In a quadcopter frame, this piece holds down the roots of four 7 mm thick arms, which lie on a lower plate. From its centre (x across, y aft), M3 bolts come up from below at (±24.5, ±52), at (±26, ±31), where 20 mm columns stand on top, and on a 30.5 mm square, where they run on upward to carry the circuit boards; the first and last sets must hold even when nothing above is fitted. A capacitor 12.5 mm in diameter lies along the centre line from y = 38 to 63 and rises above this piece's level, a speed controller hangs over the middle, and full thrust on an arm pulls about 250 N through its outer bolt; 5,000 are needed a year, for dry outdoor use.

Twelve bolts have to meet one flat piece, and eight of them need a thread of their own. I use 3 mm 6061-T6, which is stiff, yet soft enough to take steel press nuts in 4.2 mm holes. The nuts go in from the top, so bolt tension seats them instead of pulling them out. Under a 6.3 mm nut flange, 250 N presses on 17 mm², or about 14 MPa. The four column bolts only need 3.2 mm clearance holes.

The outline follows the bolts: four lobes and a waist 43 mm wide. A deep notch at the rear lets the capacitor rise through. The same notch at the front makes the plate symmetrical, so either end can go forward. There is a 14 mm hole at the centre.

Holes and outline are drilled and routed from sheet, with rounded inside corners for the cutter. Tumbling breaks the edges, and the plate is then anodised.

CAD program (FreeCAD, mm):

```python
"""Middle plate."""

import math
import FreeCAD as App
import Part
from FreeCAD import Vector

CORNERS = [(-1, 1), (-1, -1), (1, 1), (1, -1)]  # signs of x and y in the four quarters of the plate
M3_CLEAR = 3.2
PLATE_T = 3
COLUMN, ARM_BOLT = (26, 31), (24.5, 52)
STACK_PITCH = 30.5  # standard flight stack, M3
CLINCH_D = 4.2
MID_OUTLINE = [(0, -31, 0), (8, -31, 8), (17, -46, 8), (20, -58, 5), (30, -57, 5), (33, -43, 10), (35.5, -33, 3), (21.5, -17, 5),
               (21.5, 17, 5), (35.5, 33, 3), (33, 43, 10), (30, 57, 5), (20, 58, 5), (17, 46, 8), (8, 31, 8), (0, 31, 0)]
MID_HOLE_D = 14


def outline(corners):
    """A face inside corners (x, y, radius), each rounded with its radius."""
    arcs = []
    for k, (x, y, r) in enumerate(corners):
        here = Vector(x, y, 0)
        a, b = [(Vector(*corners[i % len(corners)][:2], 0) - here).normalize() for i in (k - 1, k + 1)]
        half = a.getAngle(b) / 2
        start = here + a * (r / math.tan(half))
        middle = here + (a + b).normalize() * (r / math.sin(half) - r)
        end = here + b * (r / math.tan(half))
        arcs.append((start, middle, end))
    edges = []
    for k, (start, middle, end) in enumerate(arcs):
        edges.append(Part.LineSegment(arcs[k - 1][2], start).toShape())
        edges.append(Part.Arc(start, middle, end).toShape())
    return Part.Face(Part.Wire(edges))


def both_halves(half):
    """The corners of a whole outline from those of its half at x >= 0."""
    return [c for c in half if c[0] or c[2]] + [(-x, y, r) for x, y, r in half[::-1] if x]


def four(x, y):
    return [(sx * x, sy * y) for sx, sy in CORNERS]


def square(pitch):
    return four(pitch / 2, pitch / 2)


PRESS_NUTS = four(*ARM_BOLT) + square(STACK_PITCH)

plate = outline(both_halves(MID_OUTLINE)).extrude(Vector(0, 0, PLATE_T))

holes = [Part.makeCylinder(MID_HOLE_D / 2, PLATE_T)]
holes += [Part.makeCylinder(M3_CLEAR / 2, PLATE_T, Vector(x, y, 0)) for x, y in four(*COLUMN)]
holes += [Part.makeCylinder(CLINCH_D / 2, PLATE_T, Vector(x, y, 0)) for x, y in PRESS_NUTS]

result = plate.cut(holes)
Part.show(result)
```
